- Closes the underside of a toy's battery box and stands the box on a pegged plate. A child must be able to press it on and pull it off.
- Datum: the box's top ledge, z = 0; x forward, y left.
- Box: open below, rim at z = -6.5, outside x = -65 to 27 and y = ±39.5, wall 1.6. Screw bosses 4.8 mm across, drafted to 4.6 at their ends, come down to the rim at (-58.5, ±32.5) and (20.5, ±12), for 2.2 mm screws from below.
- Inside the box, short props end at z = -5; they can be placed wherever this part needs support.
- Plate: top at z = -12. Pegs 5 high, 4 mm across for the lower 2.5 and tapering from there to 3.3 at the top, at (-56, ±14) and (0, ±14).
- Plate screws with heads 4.2 mm across and 1.8 high at (-42, ±28) and (14, ±28), each with solid plate round it. Much of the rest is holes.
- Blocks are pushed on to the box at (14, ±28), with up to 15 N each.

Grip and support are separate jobs here, so they get separate features on one ABS moulding, a 1.5 mm sheet that fits inside the box's rim and ends flush with it.

Four tubes grip the pegs. Each is 6.6 mm across, bored 0.1 under the peg and slit crosswise into four fingers 5.5 mm long, so it springs instead of cracking. I estimate 17 N to press the box on; that is to be tested.

Four hollow feet, 4 mm across, take the push. They stand at (19.5, ±28) and (-47, ±26): on the solid plate beside the screws, clear of the heads, and the front pair is close to where blocks are pushed on.

The box's bosses reach down to the rim, so the floor has a cup round each, 1.5 mm deeper than the sheet. The screw heads under the cups stay clear of the plate. The sheet's edge centres the floor for the screws, with 0.15 mm of play a side in the rim; the cups have over 0.2 mm a side, as the bosses draft to 4.6 mm at their ends.

The part in CadQuery (millimetres):

```python
"""Battery floor."""

import math

import cadquery as cq

GRID = 28
HALF = GRID / 2
DRAFT = 1
WALL = 1.6
PEG_PRESS = 0.1
LEAD_IN = 0.3
SCREW_HOLE = 2.4
SIDES = (-1, 1)  # right, left
PLATE_Z = 55
PEG_D = 4
PEG_H = 5
PEG_SEAT = 2.5
PEG_TUBE_D, PEG_SLIT, FOOT_D = 6.6, 1.2, 4
BOSS_D = 4.8
LEDGE_Z = 67
BOX_X, BOX_WIDE, BOX_H, CORNER_R = (-65, 27), 39.5, 6.5, 4.5
BOX_SCREWS = [(x, s * y) for x, y in ((-58.5, 32.5), (20.5, 12)) for s in SIDES]
BOX_PEGS = [(x, s * HALF) for x in (-2 * GRID, 0) for s in SIDES]
BOX_FEET = [(x, s * y) for x, y in ((-47, 26), (19.5, GRID)) for s in SIDES]
FLOOR_T = 1.5


def peg_tubes(points, z0, z1):
    """Slit tubes from z0 down to the plate at z1, whose four fingers spring on its pegs"""
    height = z0 - z1
    narrowing = height * math.tan(math.radians(DRAFT))
    r = (PEG_D - PEG_PRESS) / 2
    profile = [
        (0, z0),
        (PEG_TUBE_D / 2, z0),
        (PEG_TUBE_D / 2 - narrowing, z1),
        (r + LEAD_IN, z1),
        (r, z1 + LEAD_IN),
        (r, z1 + PEG_SEAT),
        (r - 0.1, z1 + PEG_H + 0.3),
        (0, z1 + PEG_H + 0.3),
    ]
    tube = cq.Workplane("XZ").polyline(profile).close().revolve(360, (0, 0, 0), (0, 1, 0))
    for length, width in ((PEG_SLIT, PEG_TUBE_D + 1), (PEG_TUBE_D + 1, PEG_SLIT)):
        slit = cq.Workplane("XY", origin=(0, 0, z1)).rect(length, width).extrude(height, taper=DRAFT)
        tube = tube.cut(slit)
    return cq.Workplane("XY").pushPoints(points).eachpoint(lambda loc: tube.val().moved(loc))


def feet(points, z0, z1):
    """Hollow feet from z0 down to the plate at z1, which bear the push of the blocks"""
    narrowing = (z0 - z1) * math.tan(math.radians(DRAFT))
    bore_r = (FOOT_D - 2.2) / 2
    profile = [
        (bore_r - narrowing, z0),
        (FOOT_D / 2, z0),
        (FOOT_D / 2 - narrowing, z1),
        (bore_r, z1),
    ]
    foot = cq.Workplane("XZ").polyline(profile).close().revolve(360, (0, 0, 0), (0, 1, 0))
    return cq.Workplane("XY").pushPoints(points).eachpoint(lambda loc: foot.val().moved(loc))


inset = WALL + 0.15
floor = (
    cq.Workplane("XY", origin=(sum(BOX_X) / 2, 0, -BOX_H))
    .rect(BOX_X[1] - BOX_X[0] - 2 * inset, 2 * (BOX_WIDE - inset))
    .extrude(FLOOR_T)
    .edges("|Z")
    .fillet(CORNER_R - inset)
)
bosses = (
    cq.Workplane("XY", origin=(0, 0, -BOX_H - FLOOR_T))
    .pushPoints(BOX_SCREWS)
    .circle((BOSS_D + 3) / 2)
    .extrude(FLOOR_T)
)

result = (
    floor.union(bosses)
    .faces(">Z")
    .workplane(origin=(0, 0, 0))
    .pushPoints(BOX_SCREWS)
    .cboreHole(SCREW_HOLE, BOSS_D + 0.3, FLOOR_T)
    .union(peg_tubes(BOX_PEGS, -BOX_H, PLATE_Z - LEDGE_Z))
    .union(feet(BOX_FEET, -BOX_H, PLATE_Z - LEDGE_Z))
)
```
